Under the wrist of a lifting arm, a small parking brake stops the tool from drifting round. It needs a fixed disc to press on. The wrist body above is 110 mm across and offers four M5 threads on a 96 mm circle. A shaft flange of 78 mm turns in the disc's plane and must pass through. A single round lining, 27.7 mm in diameter, presses upward with 480 N, centred 70 mm from the axis, and drags with 15 Nm. Hose fittings on the turning shaft sweep past about 6 mm below the disc's lower face, under the fasteners. Indoor use; 150 a year.

The lining reaches 84 mm from the axis, so the disc is 170 mm across. An 80 mm bore clears the turning flange by 1 mm all round.

The lining pushes from one side only, and the disc overhangs the body by 30 mm. With 480 N acting 15 mm outside the body, a 30 mm wide strip of 4.76 mm plate sees about 64 MPa, so this plate is thick enough.

The four M5 screws are countersunk from below. A cap head is 5 mm high and would clear the passing fittings by only about 1 mm. The heads also end inside the lining's track.

The disc is laser-cut from S355, countersunk in a jig, tumbled and zinc plated. The track is masked, because the lining's friction is rated on bare steel.

The part in CadQuery (millimetres):

```python
"""Wrist disc, drawn upside down: z = 0 lies against the wrist body, and +z points down."""

import cadquery as cq

T5 = 4.76
CLEAR = {4: 4.5, 5: 5.5, 6: 6.6, 8: 9, 10: 11, 12: 13.5, 14: 15.5, 16: 18}
WRIST_DISC_D, WRIST_DISC_BORE, WRIST_DISC_PCD, WRIST_DISC_SCREWS = 170, 80, 96, 4


def countersunk(wp, d):
    return wp.cskHole(CLEAR[d], 2 * 1.12 * d, 90)


disc = (
    cq.Workplane("XY")
    .circle(WRIST_DISC_D / 2)
    .circle(WRIST_DISC_BORE / 2)
    .extrude(T5)
)

result = countersunk(
    disc.faces(">Z")
    .workplane(origin=(0, 0, T5))
    .polarArray(WRIST_DISC_PCD / 2, 0, 360, WRIST_DISC_SCREWS),
    5,
)
```
